The stem carries 3 N·m from a handle down to the ball of a vent valve, through 90°, and must not leak. Heights are from the ball's centre.

- Ball: slot 4.9 mm wide, floor at 8.7. It lies across the pipe when the valve is open.
- Housing: 9 mm guide hole up to 13.5, then a 13 mm bore. The stem goes in from above.
- Thrust washer 9 × 12 mm, from 13.5 to 14. Soft packing, 13 mm outside, from 15.5 to 18. Over it is a gland with a 9.1 mm bore, up to 28.5.
- Handle: hole 9.2 × 5.5 mm from 29 to 34, its long side along the pipe when open. A 1 mm washer and an M5 locknut 6.2 mm high hold it down.

Room air pushes the stem inward. It turns about 40 times a day at 5 to 40 °C. Annual need: 200.

I turn it from brass C360 bar, with journals, collar and thread in one chucking. Tang and flats are milled, and the stem is nickel plated so that the packing runs on a smooth surface.

The shaft is 8.95 mm. A 12.8 mm collar from 14 to 15.5 sits between thrust washer and packing: air cannot push the stem in, and the gland keeps it from coming out.

The tang is 4.5 mm thick and reaches down to 9, clear of the slot's floor, with a 0.3 mm lead-in. As a rectangle of 4.5 × 7.7 mm it sees about 3000 / (0.237 × 7.7 × 4.5²) = 81 MPa in torsion, which half-hard brass bears.

The handle's flats are 5.45 mm apart and run from 29 to 33.6. They stop 0.4 mm below the top of the handle's hole, so the nut clamps the handle on the shoulder at 29 and not on the stem. Above a short relief, the M5 thread ends at 42.5, 1.3 mm beyond the nut.

CAD program (OpenSCAD, mm):

```openscad
// Stem.

$fn = 96;

EDGE = 0.5;
STEM_D = 9;
COLLAR_D = 12.8;
COLLAR_H = 1.5;
PLAY = 0.05;
TANG_W = 4.5;
TANG_Z = 9;
TANG_TOP = 12;
TANG_LEAD = 0.3;
BOX_Z = 13.5;
THRUST_T = 0.5;
COLLAR_Z = BOX_Z + THRUST_T;
PACKING_Z = COLLAR_Z + COLLAR_H;
FLATS_AF = 5.5;
FLATS_Z = 29;
FLATS_TOP = 33.6;
NUT_D = 5;
NUT_RELIEF_D = 3.9;
NUT_RELIEF_W = 1.5;
STEM_TOP = 42.5;

shaft = (STEM_D - PLAY) / 2;
collar = COLLAR_D / 2;
relief_top = FLATS_TOP + NUT_RELIEF_W;
eps = 0.01;

module turned_stem() {
    rotate_extrude()
        polygon([
            [0, TANG_Z], [shaft, TANG_Z],
            [shaft, COLLAR_Z], [collar, COLLAR_Z],
            [collar, PACKING_Z], [shaft, PACKING_Z],
            [shaft, FLATS_TOP], [NUT_RELIEF_D / 2, FLATS_TOP],
            [NUT_RELIEF_D / 2, relief_top], [NUT_D / 2, relief_top],
            [NUT_D / 2, STEM_TOP - EDGE], [NUT_D / 2 - EDGE, STEM_TOP],
            [0, STEM_TOP]
        ]);
}

// Clears one side of the tang and chamfers its lower edge.
module tang_cutter() {
    rotate([90, 0, 0])
        linear_extrude(height = STEM_D, center = true)
            polygon([
                [TANG_W / 2 - TANG_LEAD - eps, TANG_Z - eps],
                [STEM_D, TANG_Z - eps],
                [STEM_D, TANG_TOP],
                [TANG_W / 2, TANG_TOP],
                [TANG_W / 2, TANG_Z + TANG_LEAD]
            ]);
}

module flat_cutter() {
    translate([-STEM_D / 2, (FLATS_AF - PLAY) / 2, FLATS_Z])
        cube([STEM_D, STEM_D, FLATS_TOP - FLATS_Z + eps]);
}

difference() {
    turned_stem();
    for (a = [0, 180])
        rotate([0, 0, a]) {
            tang_cutter();
            flat_cutter();
        }
}
```
